- A sprung arm stops a turntable by pressing a roller into notches in a disc. This pin carries the roller on the arm.
- Datum: the arm's top face. The arm is 12 mm thick, with a tapped M8 hole right through; nothing may stand out below.
- Roller: a 6200 ball bearing, 10 x 30 x 9 mm, whose inner ring is 16.4 mm across.
- Disc: from 8.2 to 15.7 mm above the datum. The roller should overlap it by at least 5 mm.
- The turntable's underside passes 15.7 mm above the datum, and nothing may touch it.
- Load: up to 175 N sideways on the roller, at every station change.
- The pin must be fitted and removed with a spanner.
- 300 a year, for dry indoor use.

Height is the tight point. The bearing sits from 5 to 14 mm above the arm, overlaps the disc by 5.8 mm and passes 1.7 mm under the turntable. That leaves no room for a nut or clip on top, so the bearing is held by its fit alone: the seat is 10.01 mm, a light press. It ends 0.5 mm below the bearing's top face.

The pin starts as C45 hexagon bar, 13 mm across flats. A 5 mm length stays hexagonal, both as the spanner's grip and as the bearing's shoulder. Any 13 mm spanner fits the pin before the bearing is pressed on. Afterwards the gap under the bearing is 5 mm, too low for an ordinary spanner of about 6 mm, so removal takes a thin one, 4 mm at most. The hexagon measures 15 mm across its corners, so it touches only the inner ring. Seat and M8 stem are turned. The stem is 11 mm long and stays inside the 12 mm arm.

The weakest place is the 6 mm relief behind the thread: 175 N x 13.6 mm over 21 mm³ is about 113 MPa, modest for C45.

The part in CadQuery (millimetres):

```python
"""Roller pin."""

import math

import cadquery as cq

ROLLER_BORE = 10
ROLLER_W = 9
ARM_T = 12
ROLLER_LIFT = 5
PIN_FLATS, PIN_D, PIN_TOP, PIN_STEM = 13, ROLLER_BORE + 0.01, ROLLER_LIFT + ROLLER_W - 0.5, ARM_T - 1  # shaft seat 6200, m5: 10.006 to 10.012
PITCH = {3: 0.5, 4: 0.7, 5: 0.8, 6: 1, 8: 1.25, 10: 1.5, 12: 1.75, 20: 2.5}
RELIEF = {6: (4.4, 2), 8: (6, 2.5), 12: (9.4, 3.5), 20: (16.4, 5), 25: (22.7, 3)}  # groove at a thread's end: diameter, width


def stem(d, long):
    """A threaded stem under z = 0, with a relief at its shoulder."""
    (neck, wide), tip = RELIEF[d], 0.75 * PITCH[d]
    return (
        cq.Workplane("XZ")
        .polyline([(0, 0), (0, -long), (d / 2 - tip, -long), (d / 2, tip - long), (d / 2, -wide), (neck / 2, -wide), (neck / 2, 0)])
        .close()
        .revolve(360, (0, 0), (0, 1))
    )


pin = (
    cq.Workplane("XY")
    .polygon(6, PIN_FLATS / math.cos(math.pi / 6))
    .extrude(ROLLER_LIFT)
    .faces(">Z")
    .workplane()
    .circle(PIN_D / 2)
    .extrude(PIN_TOP - ROLLER_LIFT)
    .faces(">Z")
    .edges()
    .chamfer(0.5)
    .union(stem(8, PIN_STEM))
)

result = pin
```
